Job: carry current from the plus end of an AA cell to a circuit board. Peaks are 15 mA; the cell pushes with 2 to 8 N. Each product has two, so 100,000 a year. It works indoors at 0 to 55 °C, inside a sealed case.

Datum: the inner face of the bay's end wall, at the wall's top edge. The wall is 1.6 thick there, with a 0.7 chamfer on its inner edge, and its inner face leans outward by 1° going down. The bay is open at the top beside the wall, so the contact can reach over.

The cell's axis is 8.9 below the datum, and its tip is up to 5.5 across. Ribs leave 6.7 of width on the wall. The cell goes in from below, and a ramp on the wall, 2 wide and 0.45 high, leads its tip over the contact's end. The ramp begins 12.4 below the datum and its crest is at 12.8. Outside, the board's front face is 8.3 below the datum and the board is 1.6 thick. It has two 1.3 holes, 4 apart, centred 5.7 outward of the datum. The contact is soldered there before the board goes in. The board goes in 1.8 inward of its place and then slides outward, which brings the contact's inner leg against the wall.

The contact must reach over a wall and down both sides, which suits one bent strip. Stainless 301, 0.25 thick and 6 wide, is springy and fits between the ribs. Nickel plating lets it take solder and gives a clean contact face. It is blanked in a progressive die and formed on a multi-slide, with inside bends of 1.0, four times the thickness.

The inner leg is a flat plate that lies on the wall, so the wall takes the cell's push and the solder joints do not. Once fitted, it leans 0.18 over its length to follow the wall's draft. It ends about 12 below the wall's top, just past the lower edge of the cell's tip and just short of the ramp.

The model shows the strip as made, with the inner leg bent 3° further toward the wall than it lies once fitted. Without this preload, a bend only 1° too open would lift the leg's end 0.2 off the wall, level with the ramp's crest, and the cell's tip could catch it. The 3° put the free end 0.65 further outward, so that the leg presses on the wall once fitted. The board goes in 1.8 inward of its place, so the leg still clears the wall by about 1 on its way in. Placed in an assembly, the model's leg overlaps the wall.

The outer leg ends in two pins, 1 wide and 2.8 long. The strip between them rests on the board's front face and sets the height, and 1.2 of pin comes through for the solder.

The model, in CadQuery:

```python
"""Plus contact, as made, with preload in its inner leg.

The origin is on the strip's middle line, 0.125 inward of the brief's datum
and 0.425 above it. Y points outward from the bay and Z up.
"""

import math

import cadquery as cq

WEB = 1.6
CLEAR = 0.3
BOARD_Z = 10.4
BOARD_T = 1.6
BOARD_FACE = BOARD_Z + BOARD_T
BAY_Z = 18.7
STRIP_T, STRIP_W, STRIP_R, SPAN = 0.25, 6, 1, 5.8
PIN_W = 1
PIN_PITCH = 4
PIN_L = 2.8
PLUS_Z = BAY_Z + WEB + CLEAR + STRIP_T / 2
PLUS_PATH = [(SPAN, BOARD_FACE - PLUS_Z - PIN_L), (SPAN, 0), (0, 0), (0.18, -12.5)]  # as fitted
PLUS_FREE = 3  # degrees of preload, which keep the inner leg on the wall
path = PLUS_PATH

# Outline of the bent strip, half its thickness to each side of the path
half = STRIP_T / 2
pin_end = path[0][1]
tip_y, tip_z = path[-1]
lean = math.atan2(tip_y, -tip_z) + math.radians(PLUS_FREE)
leg = math.hypot(tip_y, tip_z)
tip_y, tip_z = leg * math.sin(lean), -leg * math.cos(lean)
dy, dz = half * math.cos(lean), half * math.sin(lean)
corner = half * (1 + math.sin(lean)) / math.cos(lean)
outline = [
    (SPAN + half, pin_end),
    (SPAN + half, half),
    (-corner, half),
    (tip_y - dy, tip_z - dz),
    (tip_y + dy, tip_z + dz),
    (corner, -half),
    (SPAN - half, -half),
    (SPAN - half, pin_end),
]

strip = (
    cq.Workplane("YZ")
    .polyline(outline)
    .close()
    .extrude(STRIP_W / 2, both=True)
    # outside of the two bends
    .edges("|X and >Z")
    .fillet(STRIP_R + STRIP_T)
    # inside of the two bends
    .edges("|X")
    .edges(cq.selectors.BoxSelector((-1, 0, -STRIP_T), (1, SPAN, 0)))
    .fillet(STRIP_R)
)

# Cut the end of the strip away around the two pins
pin_plane = cq.Workplane("XZ", origin=(0, SPAN, pin_end))
pins = pin_plane.rarray(PIN_PITCH, 1, 2, 1).rect(PIN_W, 2 * PIN_L).extrude(1, both=True)
waste = pin_plane.rect(2 * STRIP_W, 2 * PIN_L).extrude(1, both=True).cut(pins)

result = strip.cut(waste)
```
